- This contact takes current from a Type 2 charging station's socket into an adapter plug: 230 V, 32 A for hours. One part is to serve live, neutral and earth.
- All distances run back from the plug's face. The station needs a 6 mm round pin that starts at 4 mm.
- The plug's nose has a 14.5 mm bore to 29 mm, then a 7.4 mm bore to a flat seat at 35 mm, where its mouth opens to 8.1 mm. A 5 × 1.5 mm O-ring must seal the narrow bore.
- A retainer plate lies at 37 mm, with a 6.3 mm hole.
- A 3 mm thermistor must touch each live pin between 35 and 37 mm. Its axis is 6 mm from the pin's.
- A 6 mm² stranded core is joined to it; earth adds a 0.5 mm² wire. The cable's jacket ends at 73 mm.
- Rain, −25 to +40 °C.
- 60,000 a year.

One contact has to carry 32 A, seal its own bore and pass its heat to a thermistor. It is turned from C260, a brass that takes a crimp, and silver plated.

The 9 mm collar is 2 mm thick, so it fills the space between seat and retainer and holds the pin both ways. It is wider than the seat's 8.1 mm mouth, and its 4.5 mm radius just meets the thermistor: 6 − 1.5 = 4.5 mm.

Ahead of the collar, a 7.2 mm land guides the pin in its 7.4 mm bore. The O-ring's groove is 5 mm across, which leaves the 1.5 mm cord (7.4 − 5) / 2 = 1.2 mm, a squeeze of 20%.

The barrel is 6 mm outside, so the retainer slides over it. Its 3.6 mm bore leaves π/4 × (6² − 3.6²) = 18 mm² of brass, three times the core. It ends at 47 mm, which leaves 26 mm for the core to bend. A cone at the tip leads the pin into the station's contact.

The model, in build123d:

```python
"""Power pin."""

import math
from build123d import *

DRAFT = 0.6
BORE_DEPTH = 29
PIN_SEAT = 35
COLLAR = 2
PIN_BACK = 4
GROOVE_AT = 3
POWER_PIN = (6, 7.2, 5, 2, 9, 6, 10)
BARREL_BORE, BARREL_DEPTH = 3.6, 8  # crimped on 6 mm2; barrels are drawn round, as before the crimp


def slope(length, angle=DRAFT):
    return length * math.tan(math.radians(angle))


def turned(profile, angle=360):
    """A body of revolution about z from (radius, z) corners."""
    return Solid.revolve(Face(Wire.make_polygon([(r, 0, z) for r, z in profile])), angle, Axis.Z)


def pin_profile(sizes, short=0):
    """From the tip to the tail's end; z = 0 is the collar's front face."""
    pin, land, groove, width, collar, tail, length = sizes
    tip, floor, lead = PIN_SEAT - PIN_BACK - short, PIN_SEAT - BORE_DEPTH, pin / 8
    return [(pin / 2 - lead, tip), (pin / 2, tip - 2 * lead), (pin / 2, floor), (land / 2 - 0.2, floor), (land / 2, floor - 0.4),
            (land / 2, GROOVE_AT + width / 2), (groove / 2, GROOVE_AT + width / 2), (groove / 2, GROOVE_AT - width / 2), (land / 2, GROOVE_AT - width / 2),
            (land / 2, 0), (collar / 2, 0), (collar / 2, -COLLAR), (tail / 2, -COLLAR), (tail / 2, -COLLAR - length + 0.2), (tail / 2 - 0.2, -COLLAR - length)]


def drilled(d, mouth, bottom):
    """A drilled hole with its 118 degree point."""
    return turned([(0, mouth), (d / 2, mouth), (d / 2, bottom), (0, bottom + math.copysign(slope(d / 2, 31), bottom - mouth))])


sizes = POWER_PIN
short = 0
barrel = True

profile = pin_profile(sizes, short)
tip, end = profile[0][1], profile[-1][1]
with BuildPart() as pin:
    add(turned([(0, tip), *profile, (0, end)]))
    if barrel:
        add(drilled(BARREL_BORE, end, end + BARREL_DEPTH), mode=Mode.SUBTRACT)

result = pin.part
```
